This is the axle of the small front caster on a floor robot. The wheel is 16 mm wide and turns freely on it in a 4.2 mm bore.

Taking the wheel's middle as datum, the fork's cheeks run from 8.55 to 11.05 mm on each side. Each has an open jaw of 3.02 mm that the pin snaps into from below, so that the owner can pull out wheel and pin together to clear hair. The pin must not wander sideways.

The caster carries about 8 N at rest. Allow 40 N for a drop off a door sill. Floors may be wet. We need 300,000 a year.

The wheel's bore asks for a 4 mm journal and the jaws for 3 mm ends, so the pin is stepped. The steps also locate it: the journal is 16.7 mm long between cheeks 17.1 mm apart. The ends stop at 11 mm from the middle, just inside the cheeks' outer faces, with 0.3 mm chamfers.

At 40 N, shared by two cheeks and spread over the wheel's width, the middle sees 20 x (9.8 - 4) = 116 N mm. Over a section modulus of 6.3 mm³ that is 18 MPa, so plain low-carbon steel is ample.

Cold heading extrudes both ends from 4 mm wire and wastes no metal, where turning would cut away both steps. Each end loses 44% of its section, and an open die takes only about 30% at a blow, so the ends go down in two, by way of 3.5 mm, and a last blow squares the shoulders. Tumbling smooths the journal, and zinc plating protects it on wet floors.

CAD program (FreeCAD, mm):

```python
"""Caster pin. Its shoulders keep it between the fork's cheeks."""

import FreeCAD as App
import Part
from FreeCAD import Vector

CASTER_W = 16
CASTER_PIN = 3
CASTER_JOURNAL = 4
CASTER_PIN_L = 22


def turned(points):
    """Returns the (r, z) outline, revolved about z."""
    corners = [Vector(r, 0, z) for r, z in points]
    face = Part.Face(Part.makePolygon(corners + corners[:1]))
    return face.revolve(Vector(0, 0, 0), Vector(0, 0, 1), 360)


def caster_pin_profile():
    r, end, big, step = CASTER_PIN / 2, CASTER_PIN_L / 2, CASTER_JOURNAL / 2, CASTER_W / 2 + 0.35
    half = [(big, step), (r, step), (r, end - 0.3), (r - 0.3, end), (0, end)]
    return [(u, -z) for u, z in half[::-1]] + half


result = turned(caster_pin_profile())
Part.show(result)
```
